The rigid rear axle of a small shuttle swings on two trailing arms. Each arm is a pair of side members, 62 mm apart. Design one side member.

Datum: the pivot's axis, in the frame of the cart.

- Pivot: M10 bolt at the datum.
- Axle: steel tube, 70 mm diameter, centred 360 mm behind and 79 mm above.
- Spring and damper unit: M10 bolt 270 mm behind, at pivot height. It stands almost upright, with its lower end between the two members. From about 90 mm above the bolt its seat and spring are up to 70 mm wide, too wide to go between them.
- A brake pipe union is held by one M6 screw, 165 mm behind and 10 mm above.
- Nothing may hang more than 40 mm below the pivot.
- Worst load on a pair: 8 kN upward at the axle, with 370 N m of drive torque about it.
- Cornering force is taken by a 4 mm gusset, which stands out from the outer member of each pair and is welded to it and to the axle tube.
- Stones, water and salt.
- 400 a year.

The spring sits 90 mm ahead of the axle, so the pivot has to hold the arm up, most of all in reverse: (8 kN x 90 mm + 370 N m) / 270 mm = 4.0 kN. This bends the arm more and more toward the spring's bolt, and the outline follows that.

It is 50 mm high near the pivot. From 95 mm back its upper edge climbs to the axle. It stays below the spring's seat, and steps up round the tube only behind the spring. At 95 mm each member takes 192 N m, or 77 MPa in 6 mm plate. S355 yields at more than four times that. Its grade does not help the welds against fatigue, but the low stress does: a plate with small pieces welded across it stands a range of about 70 MPa two million times, and the worst load is rare.

A hole of 70.3 mm takes the axle tube, with 12 mm of steel round it for the weld. The lower edge stays straight, 25 mm below the pivot. The plate is flat and has no hand, so one laser-cut part serves all four places. The union's hole is tapped M6 right in the plate.

CAD program (CadQuery, mm):

```python
"""Swing plate, lying flat: the origin is on the pivot's axis, x runs toward the cart's rear and y upward."""

import cadquery as cq

WHEELBASE = 2950
HUB_Z = 254
FRAME_Z = 215
CLEAR = {4: 4.5, 5: 5.5, 6: 6.6, 8: 9, 10: 10.5, 12: 13}
RAIL = (40, 80, 3)
PLATE_T = 6
SWING_Y = 2590
REAR_DAMPER_ARM = 270
SWING_H = 50
REAR_TEE_AT = (165, 10)
AXLE_TUBE = (70, 6)

RAIL_Z = FRAME_Z - RAIL[1] / 2
SWING_SPAN = cq.Vector(0, WHEELBASE - SWING_Y, HUB_Z - RAIL_Z)

r, reach, rise, eye = SWING_H / 2, SWING_SPAN.y, SWING_SPAN.z, AXLE_TUBE[0] / 2 + 12
edge = [(-r, -r, r - 1), (reach + eye, -r, 60), (reach + eye, rise + eye, eye - 1), (reach - eye, rise + eye, 35), (reach - eye, rise + 3, 6), (95, r, 60), (-r, r, r - 1)]

plate = cq.Workplane("XY").polyline([(x, y) for x, y, _ in edge]).close().extrude(PLATE_T)
for x, y, radius in edge:
    plate = plate.edges(cq.selectors.NearestToPointSelector((x, y, PLATE_T / 2))).fillet(radius)

result = (
    plate.faces(">Z").workplane(origin=(0, 0, 0))
    .pushPoints([(0, 0), (REAR_DAMPER_ARM, 0)]).hole(CLEAR[10])
    .pushPoints([(reach, rise)]).hole(AXLE_TUBE[0] + 0.3)
    .pushPoints([REAR_TEE_AT]).hole(6)
)
```
